Design the threaded anchor for the bolts that hold a knee exerciser's brackets down. Four go into each machine, so 8,000 a year.

- Each sits upright in a steel box tube, 50 wide, 20 high and 1.5 mm in the wall, which can be drilled to suit. The tube's upper face lies flat against a sheet rail, so nothing may stand above it.
- Below the tube there are 8 mm to the ground.
- An M8 x 20 button-head bolt comes from above, through 5 to 7 mm of sheet and washer.
- The load pulls on one bolt with up to 2,800 N, on top of its tightening, which must not crush the tube.
- The bolts are undone whenever the machine is changed for the other leg, so the thread must last.
- The four threads must line up with the rail's 10 mm holes and the brackets' 8.4 mm holes after everything is joined.

A nut inside the tube could not be reached, and a thread in a 1.5 mm wall would hold barely one turn. I use a round boss through the full height of the tube, so the bolt clamps against solid steel and not against the walls.

It is turned from S235, which welds easily, to 13.9 mm for a 14 mm hole. That leaves almost 3 mm of steel round an M8 thread. The length is 22 mm: flush above, and 2 mm proud below to give the weld a corner, still 6 mm off the ground. The upper weld is ground flush, so that the tube lies flat on the rail. The bolt gets 13 to 15 mm of thread, more than one and a half diameters.

The boss goes in solid. All four are drilled to 6.8 mm, countersunk and tapped in one jig after welding, so that heat distortion doesn't shift the threads; a tap alone would follow a hole that had moved. Chamfered ends start the bolt and ease the boss into its holes.

The model, in build123d:

```python
"""Beam boss. It is welded into both walls, flush with the upper one at z = 0; z runs down from there."""

from build123d import *

BEAM_HEIGHT = 20
BEAM_BOSS_D, BEAM_BOSS_PROUD = 14, 2  # the bosses stand out below for their welds
BOSS_THREAD = 8


def ring_profile(outside, bore, low, high, edge, mouth):
    a, b = bore / 2, outside / 2
    return list(dict.fromkeys([(a + mouth, low), (b - edge, low), (b, low + edge), (b, high - edge), (b - edge, high), (a + mouth, high), (a, high - mouth), (a, low + mouth)]))


def beam_boss_profile(bore=BOSS_THREAD):
    return ring_profile(BEAM_BOSS_D - 0.1, bore, 0, BEAM_HEIGHT + BEAM_BOSS_PROUD, 0.5, 0.2 + (BOSS_THREAD - bore) / 2)


profile = beam_boss_profile()

with BuildPart() as piece:
    with BuildSketch(Plane.XZ):
        with BuildLine():
            Polyline(*profile, close=True)
        make_face()
    revolve(axis=Axis.Z)

result = piece.part
```
